- Needed: 600 a year, two for each self-driving platform truck.
- It hangs a swivel caster under the frame and braces the nose bar, which carries the bumper.
- Datum: the swivel axis, at the top face of the caster's plate.
- Caster: plate 100 mm across the truck by 80 mm along it, M8 holes at 80 x 60 mm. Load 835 N upward; the wheel trails 32 mm.
- Frame: two cross tubes, 20 mm wide, one over the axis and one centred 100 mm ahead. Their undersides are 64.1 mm up.
- Nose bar: rear face 159 mm ahead.
- A camera, 32 mm square, is fitted from below behind that bar, centred 21 mm inboard. A bumper screw, 5 mm outboard and 2 mm up, needs a key from behind.
- A camera hood screws on with M4 at a face 65 mm inboard, 86 mm ahead and 34 mm behind, 28 mm up.
- Free space behind the axis: 50 mm; leads run down and across just beyond it.

The caster hangs 64 mm below the tubes, and the same piece must run forward to the nose bar. A channel, laser cut and bent from 4.76 mm S235, does both in one piece. Its flanges stand up to the tubes and are welded there.

One tube lies right over the swivel, so the 835 N goes almost straight up. The trail adds only 835 × 32 mm = 27 N m. The channel is 130 mm wide, which puts its inner flange at the hood's face.

The bumper screw's axis lies within the thickness of the web. So the web is cut away from the front end to 50 mm ahead of the swivel, 88 mm wide, which also lets the camera in. A 21 mm strip stays along each side as the strut.

Both flanges have the hood's M4 holes, so one shape serves left and right. The flanges' rear top corners are cut off at 32 mm.

The part in FreeCAD (millimetres):

```python
"""Caster bracket. A channel under two cross members; it runs on to the sensor bar as the bumper's strut."""

import FreeCAD as App
import Part
from FreeCAD import Vector

T14 = 1.9
T11 = 3.04
T7 = 4.76
SIDES = (1, -1)  # left, right
DECK_L = 910
DECK_Z = 240
WALL = 4
BUMPER_GAP = 1
SPACER_L = 14
TUBE_H = 40
FRAME_TOP = DECK_Z - WALL - T14
FRAME_Z = FRAME_TOP - TUBE_H
MEMBER_Y = (-380, -280, -125, 45, 190, 368)
NOSE_Y = -DECK_L / 2 - BUMPER_GAP + SPACER_L
CASTER_Y = MEMBER_Y[1]
CASTER_H = 130
CASTER_HOLES = (80, 60)
CHANNEL_W, CHANNEL_END = 130, 50  # the caster's bracket
HOOD_Y = (-384, -228)
HOOD_MID = sum(HOOD_Y) / 2
HOOD_SCREWS = [(HOOD_MID + s * 60, 158) for s in SIDES]
CLEAR = {3: 3.4, 4: 4.5, 5: 5.5, 6: 6.6, 8: 9, 10: 11}


def grid(dx, dy, x=0, y=0):
    """The corners of a hole pattern; a pitch of 0 gives one row."""
    return sorted({(x + i * dx / 2, y + j * dy / 2) for i in SIDES for j in SIDES})


def trough(width, bottom, radius):
    """A block along the channel, up to its top, with its two long bottom edges rounded."""
    block = Part.makeBox(width, CHANNEL_END - front, top - bottom, Vector(-width / 2, front, bottom))
    edges = [e for e in block.Edges if e.BoundBox.YLength > 1 and e.BoundBox.ZMax < bottom + 0.01
             and abs(e.CenterOfMass.x) > width / 2 - 0.01]
    return block.makeFillet(radius, edges)


top, front = FRAME_Z - CASTER_H, NOSE_Y + T11 - CASTER_Y

bracket = trough(CHANNEL_W, 0, 5 + T7).cut(trough(CHANNEL_W - 2 * T7, T7, 5))
bracket = bracket.makeChamfer(32, [e for e in bracket.Edges
                                   if e.CenterOfMass.z > top - 0.01 and e.CenterOfMass.y > CHANNEL_END - 0.01])

cuts = [Part.makeCylinder(25, T7)]
for x, y in grid(*CASTER_HOLES):
    cuts.append(Part.makeCylinder(CLEAR[8] / 2, T7, Vector(x, y, 0)))

# lets the camera in, and a key reach the bumper's screw
reach = -front - CHANNEL_END
window = Part.makeBox(88, 2 * reach, T7, Vector(-88 / 2, front - reach, 0))
cuts.append(window.makeFillet(12, [e for e in window.Edges if e.BoundBox.ZLength > 1]))

for y, z in HOOD_SCREWS:
    cuts.append(Part.makeCylinder(4 / 2, 2 * CHANNEL_W, Vector(-CHANNEL_W, y - CASTER_Y, z - CASTER_H), Vector(1, 0, 0)))

result = bracket.cut(cuts).removeSplitter()
Part.show(result)
```
